- Carries two angled M23 sockets on top of a servo motor. Positions count from the plate's centre, x across the motor.
- Sockets at x = ±13.25: feet 25 square with corner radius 3, 3.1 thick, M2.5 × 6 screws on a 19.8 square. Leads and small plugs pass through a 17 mm opening under each.
- Motor's top face: 65 wide, lead holes of 17 in line with the sockets, M2.5 threads at 56 × 23.5.
- O-rings, 19 inside and in grooves 23 outside, seal both faces round each opening.
- Must take the pull of cables and plugs, and pass earth from socket to motor.
- IP64; 3000 a year.

The socket screws reach only 6 - 3.1 = 2.9 mm into the plate, about six turns of M2.5. Steel holds those threads under cable pull better than aluminium would, so the plate is S235. At 3.42 mm thick it takes the whole screw end without letting it touch the motor.

It is flat, so it is laser cut, and the small holes are drilled in a jig and tapped. Paint covers the outside; the joint faces are masked and stay bare to carry earth.

The outline is 62 × 29.5 mm with 3.5 mm corners, just enough to put its own four screws outside the socket feet. A 5 mm screw head clears the rounded corner of a foot by 0.2 mm. The tapped holes begin 12.75 mm from each socket's centre, outside the O-ring's 11.5 mm, so no thread leads past the seal.

The model, in CadQuery:

```python
"""Connector plate."""

import cadquery as cq

LEAD_HOLE_D = 17
PLATE = (62, 29.5)
PLATE_T = 3.42
PLATE_FILLET = 3.5
PLATE_SCREWS = (56, 23.5)
SOCKET_PITCH = 26.5
FOOT_SCREWS = 19.8
CLEAR = {2.5: 2.9, 3: 3.4, 4: 4.5}


def corners_of(w, h):
    return [(sx * w / 2, sy * h / 2) for sx, sy in ((1, 1), (-1, 1), (-1, -1), (1, -1))]


SOCKET_SPOTS = [(SOCKET_PITCH / 2, 0), (-SOCKET_PITCH / 2, 0)]
FOOT_SPOTS = corners_of(FOOT_SCREWS, FOOT_SCREWS)
FOOT_SCREW_SPOTS = [(x + dx, dy) for x, _ in SOCKET_SPOTS for dx, dy in FOOT_SPOTS]
PLATE_SCREW_SPOTS = corners_of(*PLATE_SCREWS)

plate = (
    cq.Workplane("XY")
    .box(*PLATE, PLATE_T, centered=(True, True, False))
    .edges("|Z")
    .fillet(PLATE_FILLET)
    .faces(">Z")
    .workplane(origin=(0, 0, PLATE_T))
    .pushPoints(SOCKET_SPOTS)
    .hole(LEAD_HOLE_D)
    .pushPoints(FOOT_SCREW_SPOTS)
    .hole(2.5)
    .pushPoints(PLATE_SCREW_SPOTS)
    .hole(CLEAR[2.5])
)

result = plate
```
